One link of our robot runs higher than the other, so at its outer end each long rail sits above a short one. I need the piece that joins the two.

Both rails are 20 mm square slotted aluminium, parallel, with their outer sides flush. There is a 4 mm gap between them, which has to stay 4 mm. Each has an M5 slot along the middle of its outer side, so the slots are 24 mm apart. Two of these pieces go on each side of the link, and the rails of the two sides are centred 80 mm apart.

Besides the weight, a 150 N bump at the floor, 248 mm below the gap, tips the joint sideways. That is 37 N m, or 465 N up on one side and down on the other. Eight a year; dry, indoors.

Two pieces share 465 N, so each must take about 233 N in push and in pull. The two directions get separate features.

Push goes through a tongue that fills the 4 mm gap. It is 20 mm wide and 19 mm deep. Less the rail's 6 mm slot, the pressure is only 233 / 260 = 0.9 MPa, and the weight never hangs on the screws. Pull goes through a flat plate, 20 x 44 x 3 mm, across both outer faces. Beside a 5.5 mm hole it keeps 14.5 x 3 mm and sees 5 MPa, which solid PETG bears.

It is printed lying on its outer face, so the layers run along the pull and not across it. The two holes are 24 mm apart, one on each slot. With a 3 mm plate, an M5 x 8 screw reaches 5 mm into the slot, where the nut sits.

The model, in CadQuery:

```python
"""Riser plate. Ties the upper rail to its riser, the short rail below; the tongue between them carries the weight.
Drawn lying flat: z = 0 is the rails' outer sides, z points away from them, and y runs upright from the middle of the gap."""

import cadquery as cq

RAIL = 20
CLEAR = {3: 3.4, 4: 4.5, 5: 5.5}
LINK_GAP = 4
RISER_PLATE_T = 3


def about(width, middle=0):
    return middle - width / 2, middle + width / 2


plate = (
    cq.Workplane("XY")
    .rect(RAIL, 2 * RAIL + LINK_GAP)
    .extrude(RISER_PLATE_T)
    .edges("|Z")
    .fillet(1)
)
tongue = cq.Workplane("XY").rect(RAIL, LINK_GAP).extrude(1 - RAIL)
holes = (
    cq.Workplane("XY")
    .pushPoints([(0, y) for y in about(RAIL + LINK_GAP)])
    .circle(CLEAR[5] / 2)
    .extrude(RISER_PLATE_T)
)

result = plate.union(tongue).cut(holes)
```
